- Hand-turned valve that admits air to a vacuum pump: shut at one end of its travel, fully open after two turns.
- Upright hole in the aluminium housing, by depth from the top face: 16 mm bore to 25.5, with a 2 mm lead-in; M12 thread to 45.5; 10.2 mm chamber to 54, ending in a 140° cone with a 6 mm hole.
- Air comes in from the side at depth 50.
- A 6 mm stop screw enters from the side at depth 16; its tip stays 5.5 mm from the axis.
- Bought O-rings: 12 x 2.5 mm in the bore, 4.5 x 2 mm on the cone.
- A plastic knob with a 12 mm hole is moulded on, from 10.5 to 24.5 mm above the face.
- Hand torque: up to 4 Nm. Air may be damp.
- 3,000 a year.

Two turns of an M12 thread lift the stem 3.5 mm.

I turn it from 303 stainless bar, since damp air passes its tip. A 15.8 mm barrel fills the bore and lands on the step at depth 25.5. This metal stop takes the hand's torque and limits the squeeze of the tip's ring to about a fifth.

The stop screw reaches into a 10 mm neck. Below the screw the neck is 3.5 mm longer, so its shoulder ends the second turn. The upper O-ring then still lies at least 1.3 mm below the lead-in.

A 4 mm relief above the thread keeps all of the thread engaged when open. The relief, 9.4 mm thick, is the weakest place: 4 Nm twists it with at most 16 × 4,000 / (π × 9.4³) = 25 N/mm².

Below the thread the stem is 8.5 mm thick, so air can pass round it in the chamber. The end for the knob is still plain and needs a knurl.

The model, in CadQuery:

```python
"""Ballast stem."""

import cadquery as cq

G34 = 26.44
G34_PITCH = 1.814
GROOVE_W = 3.4
SMALL_RING = 12
KNOB_H = 25
KNOB_GAP = 2
KNOB_WALL = 2.5
KNOB_SEAT = 14
STEM_BORE = 16
STEM_BORE_DEPTH = 25.5
STEM_THREAD = 12
STEM_SEAT_D = 6
STEM_STOP = 16
STEM_STOP_D = 6
STEM_RING = 8.5
STEM_TURNS = 2
STEM_TIP, TIP_RING, TIP_CORD = 53, 4.5, 2  # the ring is squeezed by 20% when the stem's collar seats
PITCH = {4: 0.7, 5: 0.8, 6: 1, 8: 1.25, 12: 1.75, G34: G34_PITCH}
STEM_TOP = KNOB_GAP + KNOB_H - KNOB_WALL
STEM_NECK = -STEM_STOP - STEM_STOP_D / 2 - STEM_TURNS * PITCH[STEM_THREAD]
STEM_PROFILE = [(STEM_SEAT_D / 2 - 0.5, -STEM_TIP - 3.2), (STEM_SEAT_D / 2 - 0.15, -STEM_TIP - 2.6), (STEM_SEAT_D / 2 - 0.15, -STEM_TIP),
                (4.25, -STEM_TIP), (4.25, -41), (4.6, -41), (STEM_THREAD / 2, -39.6), (STEM_THREAD / 2, -STEM_BORE_DEPTH),
                (STEM_BORE / 2 - 0.6, -STEM_BORE_DEPTH), (STEM_BORE / 2 - 0.1, 0.5 - STEM_BORE_DEPTH),
                (STEM_BORE / 2 - 0.1, STEM_TOP - KNOB_SEAT), (STEM_THREAD / 2, STEM_TOP - KNOB_SEAT), (STEM_THREAD / 2, STEM_TOP - 1), (STEM_THREAD / 2 - 0.5, STEM_TOP)]
STEM_GROOVES = {"thread relief": (9.4, -STEM_BORE_DEPTH - 4, -STEM_BORE_DEPTH), "stop neck": (10, STEM_NECK, STEM_STOP_D / 2 + 0.5 - STEM_STOP),
                "O-ring groove": (SMALL_RING, -STEM_RING - GROOVE_W / 2, GROOVE_W / 2 - STEM_RING), "seat ring groove": (TIP_RING, -STEM_TIP - TIP_CORD, -STEM_TIP)}
profile = STEM_PROFILE
grooves = STEM_GROOVES.values()

body = (
    cq.Workplane("XZ")
    .polyline([(0, profile[0][1]), *profile, (0, profile[-1][1])])
    .close()
    .revolve(360, (0, 0), (0, 1))
)
for d, z0, z1 in grooves:
    body = body.cut(cq.Workplane("XY", origin=(0, 0, z0)).circle(d).circle(d / 2).extrude(z1 - z0))

result = body
```
